- Carries the magnets of a drone motor's rotor and closes their magnetic circuit. Depths are from its end face against the aluminium bell's rim.
- Bell: 72 mm rim, with a step of 70.48 mm diameter down to 1.5 mm, then tabs of 68.7 mm diameter down to 4 mm.
- 28 magnets bonded inside, from 1.5 to 13.5 mm deep, inner faces at radius 32.4 mm, 2 mm thick. Poles alternate, 51 µWb each.
- Fixed lead anchors begin at 15 mm, out to radius 34 mm.
- Balancing compound needs a place at the open end.
- 2.9 N m, 6,300 rpm, rain and dust.
- 1,500 rings a year.

Flux sets the wall. Half of each pole's 51 µWb passes round the ring, so 1.6 mm of mild steel over the magnets' 12 mm length works at 25.5/(1.6 x 12) = 1.3 T. That leaves room for leakage, and more steel would only add mass at the rim.

S235 tube suits a part that is mostly hole. Bore, step and outside are turned in one chucking, which keeps the magnets concentric with the bell. The step bore is 70.4 mm, 0.08 mm under the bell's step, for a press fit that is also bonded. It is 1.6 mm deep, 0.1 mm more than the bell's step, so the outer seam closes first.

The ring is 14.5 mm long. It ends 0.5 mm short of the anchors and leaves a 1 mm lip beyond the magnets for balancing compound. Black paint keeps rust off the outside. The step and the bore are masked, as paint there would spoil the press fit and the bonds; a film of the magnets' adhesive covers what stays bare in the bore.

The model, in OpenSCAD:

```openscad
// Flux ring. Heights (_z) run from the motor's mounting face; the end face against the bell's rim is at seam_z, 21.5 mm.

$fn = 192;

motor_d = 72;
lead_in = 0.3;
edge = 0.2;
stator_d = 64;
stack_h = 12;  // length of the stator core and of the magnets
stack_z = 8;
stack_top_z = stack_z + stack_h;
air_gap = 0.4;
magnet_t = 2;
magnet_r = stator_d / 2 + air_gap;
ring_bore_r = magnet_r + magnet_t;
ring_z = stack_z - 1;
step_d = 70.4;
step_h = 1.5;
step_floor_z = stack_top_z - 0.1;  // so that the seam closes first
seam_z = stack_top_z + step_h;

rim = motor_d / 2;
step = step_d / 2;

module ring() {
    rotate_extrude()
        polygon([
            [ring_bore_r + lead_in, ring_z], [rim - lead_in, ring_z], [rim, ring_z + lead_in],
            [rim, seam_z - edge], [rim - edge, seam_z], [step + edge, seam_z], [step, seam_z - edge],
            [step, step_floor_z], [ring_bore_r, step_floor_z], [ring_bore_r, ring_z + lead_in]
        ]);
}

ring();
```
